- Closes the slot along the top of a 554 mm linear module against dust and chips, while a carriage travels 300 mm beneath and around it.
- Datum: module centre line and its idle end.
- Slot: 80 mm wide. Magnetic tapes lie in its edges from 41.5 to 46.5 mm off centre.
- The carriage has side walls 97 mm apart. Its rollers lift the strip 8 mm, starting 91 mm from the carriage's middle and reaching full height at 55 mm.
- On that path the strip bends to about 50 mm radius, or 26 mm if it is pulled tight.
- Clamped at 10 mm and 544 mm by M4 screws, 30 mm either side of centre. The slack must be adjustable.
- 200 a year.

Every pass of the carriage bends the strip both ways, so fatigue sets its thickness. At 0.1 mm and 50 mm radius the stress is 190,000 x 0.1 / 100 = 190 MPa, and about 360 MPa if pulled tight. Hard 301 spring strip with polished edges should endure about 540 MPa. At 0.2 mm the tight case would pass 700 MPa.

301 is also magnetic when cold rolled, so the tapes hold it down.

A width of 94 mm covers the tapes fully and leaves 1.5 mm to each carriage wall.

The blank is cut flat and its edges are polished round, since a nick there would start a crack. No wave is formed in it; the rollers make the wave, which takes up about 1.6 mm of extra length. Round 4.5 mm holes fix one end. Slots 3 mm longer at the idle end set the slack.

The part in FreeCAD (millimetres):

```python
"""X sealing strip. The sealing strip as it lies: flat on the lips, and over the lift rollers inside the carriage."""

import math

import FreeCAD as App
import Part
from FreeCAD import Vector

BOTH = (-1, 1)
CLEARANCE = {2: 2.4, 3: 3.4, 4: 4.5, 5: 5.5, 6: 6.6}
LENGTH, CARRIAGE = 554, 336
END_BLOCK = 20
CLAMP_SCREW_Y = 30
STRIP_WIDTH, STRIP_SETTING = 94, 3  # slots under the idle end's clamp set the strip's slack
LIFT_X, HOLD_X = 55, 90
THICK, BEND, LIFT, FOOT = 0.1, 50, 8, 1  # bent to 190 MPa, 360 if it is drawn tight


def outline(corners, y):
    """A face across Y through corners (x, z, fillet radius)."""
    points = [Vector(u, y, v) for u, v, radius in corners]
    runs = []
    for i, point in enumerate(points):
        radius = corners[i][2]
        if not radius:
            runs.append((point, point, None))
            continue
        a = (points[i - 1] - point).normalize()
        b = (points[(i + 1) % len(points)] - point).normalize()
        half = a.getAngle(b) / 2
        reach = radius / math.tan(half)
        middle = point + (a + b).normalize() * (radius / math.sin(half) - radius)
        start, end = point + a * reach, point + b * reach
        runs.append((start, end, Part.Arc(start, middle, end).toShape()))
    edges = []
    for i, (start, end, arc) in enumerate(runs):
        edges.append(Part.LineSegment(runs[i - 1][1], start).toShape())
        if arc:
            edges.append(arc)
    return Part.Face(Part.Wire(edges))


def folded(path, thick, radius):
    """The section of a sheet that lies to the left of a path, bent at each corner to this inside radius."""
    points = [Vector(u, v, 0) for u, v in path]
    ways = [(b - a).normalize() for a, b in zip(points, points[1:])]
    near, far = [], []
    for point, a, b in zip(points, [ways[0], *ways], [*ways, ways[-1]]):
        turn = a.cross(b).z
        radii = (0, 0) if abs(turn) < 1e-9 else (radius + thick, radius) if turn > 0 else (radius, radius + thick)
        across = point + Vector(-a.y - b.y, a.x + b.x, 0) * (thick / (1 + a.dot(b)))
        near.append((point.x, point.y, radii[0]))
        far.append((across.x, across.y, radii[1]))
    return near + far[::-1]


def slot(x, y, length, d, depth):
    """A slot along X, with this length between the centres of its ends."""
    h, r = length / 2, d / 2
    a, b = Vector(x - h, y - r, 0), Vector(x + h, y - r, 0)
    c, e = Vector(x + h, y + r, 0), Vector(x - h, y + r, 0)
    wire = Part.Wire([
        Part.LineSegment(a, b).toShape(),
        Part.Arc(b, Vector(x + h + r, y, 0), c).toShape(),
        Part.LineSegment(c, e).toShape(),
        Part.Arc(e, Vector(x - h - r, y, 0), a).toShape(),
    ])
    return Part.Face(wire).extrude(Vector(0, 0, depth))


def pair(offset, middle=0):
    return (middle - offset, middle + offset)


screw = 4
low = pair(HOLD_X + FOOT, CARRIAGE)
path = [(0, 0), (low[0], 0), *((x, LIFT) for x in pair(LIFT_X, CARRIAGE)), (low[1], 0), (LENGTH, 0)]
strip = outline(folded(path, THICK, BEND), -STRIP_WIDTH / 2).extrude(Vector(0, STRIP_WIDTH, 0))

for side in BOTH:
    y = side * CLAMP_SCREW_Y
    strip = strip.cut(slot(END_BLOCK / 2, y, STRIP_SETTING, CLEARANCE[screw], THICK))
    strip = strip.cut(Part.makeCylinder(CLEARANCE[screw] / 2, THICK, Vector(LENGTH - END_BLOCK / 2, y, 0)))

result = strip
Part.show(result)
```
